One of two equal pistons in a slotted 20 mm air cylinder. Datum: bore axis, x outward from the middle of the pair.

- A yoke sleeve, 14 mm bore, ends at x 42. A 3 mm pin crosses it horizontally at x 30.
- The sealing belt passes above. Its lower edges follow an arc of radius 122.1, centred 122.2 above the axis at x 0, as far as x 39, then level out at 9.1 by x 54.
- A plastic wear ring fits between x 42 and 55.5 and must not turn. Its bore has 0.6° of draft: 16.4 with a flat 5.8 above the axis at x 42, widening to 16.7 and 5.9 at x 55.5.
- A cup seal, 14 bore and 4 long, seals the bore.
- The end face stops at x 65. There a pin, 6 across and 20 long, enters the piston through a floating seal, 10.2 across and 2.4 thick, that needs 0.6 of end play.

Thrust is 251 N; speed 1 m/s. We need 12,000 a year.

Nearly everything here is concentric, so I turn it from 6061-T6 and mill only the top. The body is 19.2 mm across, 0.4 mm a side clear of the bore, and the wear ring does the guiding.

The stem is 13.96 mm across and starts at x 14. Its shoulder at x 42 bears on the sleeve, so the thrust doesn't hang on the pin. A milled ramp follows the belt's arc 0.6 mm below its edges, which leaves about half the stem at its tip. It runs into a flat 5.8 mm above the axis, which also keys the wear ring.

The cup seal's groove is 4.5 mm wide with a 14 mm root. From the face, an 8 mm pocket 21 mm deep takes the pin. Inside it, a groove 3 mm wide and 11 across gives the floating seal its 0.6 mm. Between the two grooves 1.5 mm of wall remains.

CAD program (FreeCAD, mm):

```python
"""Piston."""

import FreeCAD as App
import Part
from FreeCAD import Vector
import math

BORE = 20
STROKE = 1200
OVERTRAVEL = 0.5  # at each end, so that no cylinder falls short of its stroke
LENGTH = 1400
AXIS_Z = 17  # piston axis above the base
LEAST_DRAFT = 0.6
HEAD_L = 25
SPIGOT_L = 9.5
TUBE_L = LENGTH - 2 * HEAD_L
BELT_W = 8.4
BELT_WEB_Z = 28.2
BELT_DIP = 9
BELT_R = 120
PISTON_END = (TUBE_L - STROKE) / 2 - OVERTRAVEL - SPIGOT_L
PISTON_D, STEM_D, STEM_X, RAMP_PLAY, FLAT_Z = 19.2, 14, 14, 0.6, 5.8
SEAL_X = 57.5
SEAL_GROOVE_W = 4.5
SEAL_ROOT_D = 14
POCKET_D, POCKET_L, CUSHION_GROOVE_D, CUSHION_GROOVE_W, CUSHION_LAND = 8, 21, 11, 3, 1.2
COLLAR_X = 55.5
RING_SEAT_D = 16.4
YOKE_END = 42
PIN_X = 30
PIN_D = 3
POINT = math.tan(math.radians(90 - 118 / 2))  # length of a drill's point for each mm of radius
BELT_EDGE_Z = AXIS_Z + math.sqrt(BORE**2 - BELT_W**2) / 2
X = Vector(1, 0, 0)
Y = Vector(0, 1, 0)

SEAT_TAPER = (COLLAR_X - YOKE_END) * math.tan(math.radians(LEAST_DRAFT))  # the wear ring's seat follows the draft of its bore
PISTON = [
    (STEM_X, STEM_D / 2 - 0.6), (STEM_X + 1, STEM_D / 2 - 0.02), (YOKE_END, STEM_D / 2 - 0.02), (YOKE_END, RING_SEAT_D / 2),
    (COLLAR_X, RING_SEAT_D / 2 + SEAT_TAPER), (COLLAR_X, PISTON_D / 2 - 0.3), (COLLAR_X + 0.5, PISTON_D / 2), (PISTON_END - 1, PISTON_D / 2), (PISTON_END, PISTON_D / 2 - 0.5),
]
RAMP_R = BELT_R + BELT_WEB_Z - BELT_EDGE_Z + RAMP_PLAY
RAMP_Z = BELT_WEB_Z - BELT_DIP + BELT_R - AXIS_Z  # centre of the ramp's arc, above the piston axis
CUSHION_GROOVE_X = PISTON_END - CUSHION_LAND - CUSHION_GROOVE_W


def make_piston():
    points = [Vector(x, y, 0) for x, y in [(STEM_X, 0), *PISTON, (PISTON_END, 0), (STEM_X, 0)]]
    part = Part.Face(Part.makePolygon(points)).revolve(Vector(0, 0, 0), X, 360)

    seal_groove = Part.makeCylinder(BORE / 2, SEAL_GROOVE_W, Vector(SEAL_X, 0, 0), X)
    seal_groove = seal_groove.cut(Part.makeCylinder(SEAL_ROOT_D / 2, SEAL_GROOVE_W, Vector(SEAL_X, 0, 0), X))
    part = part.cut(seal_groove)
    part = part.cut(Part.makeCylinder(CUSHION_GROOVE_D / 2, CUSHION_GROOVE_W, Vector(CUSHION_GROOVE_X, 0, 0), X))

    # A ramp that stays clear of the belt, and a flat that keeps the wear ring from turning
    part = part.cut(Part.makeCylinder(RAMP_R, BORE, Vector(0, -BORE / 2, RAMP_Z), Y))
    part = part.cut(Part.makeBox(COLLAR_X, BORE, BORE, Vector(0, -BORE / 2, FLAT_Z)))

    pocket = Part.makeCylinder(POCKET_D / 2, POCKET_L + 1, Vector(PISTON_END - POCKET_L, 0, 0), X)
    pocket_point = Part.makeCone(POCKET_D / 2, 0, POCKET_D / 2 * POINT, Vector(PISTON_END - POCKET_L, 0, 0), X * -1)
    part = part.cut(pocket.fuse(pocket_point))
    part = part.cut(Part.makeCylinder(PIN_D / 2, STEM_D + 2, Vector(PIN_X, -STEM_D / 2 - 1, 0), Y))
    return part.removeSplitter()


result = make_piston()
Part.show(result)
```
